A prosthetic arm turns by hand on its socket, under steady friction. This part is the socket's half of that joint. Heights are from the friction washer's upper face.
- Washer: acetal, 1 mm thick, 60.4 mm bore, 68.8 mm outside.
- Below it, the arm's plate has a centring recess of 60 mm, its floor at -5.6 mm.
- A clamp band pulls down on a cone that falls from 4.4 mm height at radius 32 to 3.4 mm at radius 34.5. The band reaches 5.9 mm high and 82 mm across.
- Above, the nylon socket starts at 7.9 mm, 80 mm across, with a bore of 75.1 mm, 10.3 mm deep. The joint to it is permanent.
- A connector and a coiled lead need 52 mm clear through the middle.
- Load: 68 N m of tilt, 223 N pulling the joint apart.
- Sweat and skin contact; 150 a year.

Every working surface is round about one axis, so I turn it in one piece from 6061-T6. Anodising gives the washer and the band a surface that wears slowly and resists sweat.

A pilot of 59.9 mm reaches through the washer and 2.5 mm into the plate's recess and centres the joint, 2.1 mm clear of the floor. Above it, a 69 mm flange carries the cone. A thin shoulder of 81.4 mm lies 0.2 mm above the band and gives the socket a seat.

The spigot is 74.8 mm across and 10 mm tall, which leaves 0.15 mm all round for adhesive. Two grooves, 2 mm wide and 0.8 mm deep, let the adhesive key in. Behind them the wall is 1.6 mm, and 68 N m puts only about 11 MPa on it, so the bore can open to 70 mm there. Below, it is 57 mm, which still clears the lead.

The part in CadQuery (millimetres):

```python
"""Collar. The friction washer's upper face lies at z = 50.1; the socket is above it."""

import cadquery as cq

SOCKET_ROWS = [(58, -10, 70, 40, 2, 30), (64, -12, 71, 41, 2, 30), (77, -16, 74, 45, 2, 29), (92, -20, 77, 48, 2, 28),
               (121, -24, 77, 50, 2, 26), (144, -29, 77, 53, 2, 24), (156, -31, 80, 55, 2, 24), (170, -32, 84, 58, 2, 26),
               (232, -33.3, 85.3, 59.3, 2, 26)]
BAND_R = 41
BAND_Z = (43.2, 56)
BAND_MID = sum(BAND_Z) / 2
NECK_R, FLANGE_R, PILOT_R, SPIGOT_R, SPIGOT_TOP = 32, 34.5, 30, 37.4, 68
VEE_HALF, VEE_SLOPE = 4.9, 0.4


def vee(r, side):
    """A corner on the upper or lower cone that the band bears on."""
    return r, BAND_MID + side * (VEE_HALF - VEE_SLOPE * (r - NECK_R))


face, rim, top = BAND_MID + 0.5, BAND_Z[1] + 0.2, SOCKET_ROWS[0][0]
grooves = [c for z in (60.5, 64) for c in ((SPIGOT_R, z), (SPIGOT_R - 0.8, z), (SPIGOT_R - 0.8, z + 2), (SPIGOT_R, z + 2))]
collar = (
    cq.Workplane("XZ")
    .polyline([(28.5, face - 3.5), (PILOT_R - 0.5, face - 3.5), (PILOT_R - 0.05, face - 3), (PILOT_R - 0.05, face), (FLANGE_R, face),
               vee(FLANGE_R, 1), vee(NECK_R, 1), (NECK_R, rim), (BAND_R - 0.3, rim), (BAND_R - 0.3, top - 0.5), (BAND_R - 0.8, top),
               (SPIGOT_R, top), *grooves, (SPIGOT_R, SPIGOT_TOP - 0.5), (SPIGOT_R - 0.5, SPIGOT_TOP), (35, SPIGOT_TOP),
               (35, top + 0.5), (28.5, top + 0.5)])
    .close()
    .revolve(360, (0, 0, 0), (0, 1, 0))
    .edges("%CIRCLE")
    .filter(lambda e: abs(e.radius() - 35) < 0.01 and abs(e.Center().z - (top + 0.5)) < 0.01)
    .fillet(1)
)

result = collar
```
